Four lines run up the flat back of a robot's column: cables of 6, 7 and 8 mm and an 8 mm air hose. They need covering over the stretch where people and parts could catch them.

- The lines lie side by side at 10 mm pitch, 37.5 mm over all, about 8 mm off the column's back plate.
- They enter at the bottom and leave at the top, both ends open.
- Measured from the middle of the covered stretch, the back plate has M4 threads 32 mm to each side, 200 mm up and 200 mm down.
- The stretch to cover is 460 mm long.
- The column moves at 500 mm/s and can stop at 12.5 m/s², so nothing may rattle loose.
- It must come off without unplugging a line.
- Yearly need: 120.

To come off over lines that stay connected, the duct has to be open along its back. The column's plate then serves as the fourth wall. That leads to a hat section: a channel with a lip on each side for the screws.

It is 1.5 mm DC01, laser-cut and bent four times, 460 mm long. Inside, the channel is 44 mm wide, so a row of 37.5 mm has about 3 mm to spare each side. It is 16.5 mm deep, twice the thickest line, so nothing is pinched when a line bows outward. The folds also stiffen the thin sheet along its length.

The lips bring the total width to 77 mm. Each has two 5 mm holes for M4 screws, 30 mm from the ends. With four screws spread over 400 mm, the lips lie flat on the plate and do not drum when the column stops.

The part in CadQuery (millimetres):

```python
"""Cable duct."""

import cadquery as cq

COVER_T = 1.5
DUCT_ZS = (800, 1260)
DUCT_W = 47
DUCT_D = 18
DUCT_LIP = 15

t, length = COVER_T, DUCT_ZS[1] - DUCT_ZS[0]
side = DUCT_W / 2

# Half of the hat section, with right-angle bends of inner radius t
duct = (
    cq.Workplane("XY")
    .moveTo(DUCT_D, 0)
    .lineTo(DUCT_D, side - 2 * t)
    .tangentArcPoint((DUCT_D - 2 * t, side), relative=False)
    .lineTo(2 * t, side)
    .tangentArcPoint((t, side + t), relative=False)
    .lineTo(t, side + DUCT_LIP)
    .lineTo(0, side + DUCT_LIP)
    .lineTo(0, side + t)
    .tangentArcPoint((2 * t, side - t), relative=False)
    .lineTo(DUCT_D - 2 * t, side - t)
    .tangentArcPoint((DUCT_D - t, side - 2 * t), relative=False)
    .lineTo(DUCT_D - t, 0)
    .close()
    .extrude(length / 2, both=True)
    .mirror("XZ", union=True)
)

# Bolt holes through the lips
bolts = (
    cq.Workplane("YZ")
    .rarray(DUCT_W + DUCT_LIP + 2, length - 60, 2, 2)
    .circle(5 / 2)
    .extrude(t)
)

result = duct.cut(bolts)
```
